Each end of a robot's squeegee rides on a small caster whose height is set by hand. The caster has an M8 threaded stem, pitch 1.25, with a knob on top. We need the piece that joins the stem to the squeegee's cast beam, one for the left and one for the right; 3,000 a year in all.

Datum for the left end: the stem's axis at the level of the beam's flat top; x forward, y left. Two M5 threads in the beam lie at (42, -35) and (50, -17). At the middle setting, the stem's collar ends 6 mm below datum and the knob's hub begins 15 mm above it. The stem must move 6 mm up and down from there and then stop.

Keep 10 mm clear around a thumb screw at (32, -62). At a sill the wheel may take 100 N sideways, up to 60 mm below datum. Water and detergent reach everything here.

The stem stands about 53 mm outside the line of the beam's screws, so I need a flat cantilever with a thread in it. A 5 mm plate of S235, laser cut and tapped M8, lies on the beam.

The thickness also sets the travel. The plate's underside is at datum and stops the collar after 6 mm. Above it, 5 mm of plate and a 4 mm thin nut, welded on in step with the thread, stop the knob after 6 mm and lengthen the thread to 9 mm.

The plate is 38 mm wide at the screws and narrows to 26.7 across the stem's axis and 22 at its outer end. Across the M8 hole 18.7 mm remain: 100 N × 62.5 mm = 6.25 N m over 78 mm³ gives 80 MPa.

Both faces are plain, so one cut shape, turned over, serves the other end. The corners are rounded and deburred for the hands that turn the knob. Once the nut is welded on, the tab is powder-coated against water and detergent, with its M8 thread plugged and afterwards greased.

The part in build123d (millimetres):

```python
"""Caster tab. About the knob's axis, as it lies on the left; the right one is turned over."""

import math
from build123d import *

Z = Vector(0, 0, 1)
CLEAR = {3: 3.4, 4: 4.5, 5: 5.5, 6: 6.6, 8: 9}  # clearance holes by thread
KNOB_AT = (-284, 220)
TAB_T = 5
TAB_SCREWS = [(-242, 185), (-234, 203)]


def outline(points):
    """A closed outline through corners (x, y) or (x, y, radius)."""
    corners, arcs = [Vector(p[0], p[1]) for p in points], []
    for k, c in enumerate(corners):
        a, b = (corners[k - 1] - c).normalized(), (corners[(k + 1) % len(corners)] - c).normalized()
        r, half = (*points[k], 0)[2], math.acos(max(a.dot(b), -1)) / 2
        arcs.append((c + a * (r / math.tan(half)), c + (a + b).normalized() * (r / math.sin(half) - r), c + b * (r / math.tan(half))) if r else (c,))
    edges = []
    for before, arc in zip(arcs[-1:] + arcs, arcs):
        if (arc[0] - before[-1]).length > 1e-6:
            edges.append(Edge.make_line(before[-1], arc[0]))
        if len(arc) > 1:
            edges.append(Edge.make_three_point_arc(*arc))
    return Wire(edges)


def holes(places, d):
    """Round holes in the sketch at hand; a tapped one has its thread's diameter."""
    with Locations(list(places)):
        Circle(d / 2, mode=Mode.SUBTRACT)


a, b = (Vector(x - KNOB_AT[0], y - KNOB_AT[1]) for x, y in TAB_SCREWS)
along, mid = (b - a).normalized(), (a + b) / 2
ahead = along.cross(Z)
corners = [(mid + ahead * 10 - along * 19, 4), (mid + ahead * 10 + along * 19, 4), (mid - ahead * 26 + along * 19, 10), (along * 11 - ahead * 11, 9), (-along * 11 - ahead * 11, 9), (mid - ahead * 26 - along * 19, 10)]
with BuildPart() as tab:
    with BuildSketch():
        add(Face(outline([(p.X, p.Y, r) for p, r in corners])))
        holes([a, b], CLEAR[5])
        holes([(0, 0)], 8)
    extrude(amount=TAB_T)

result = tab.part
```
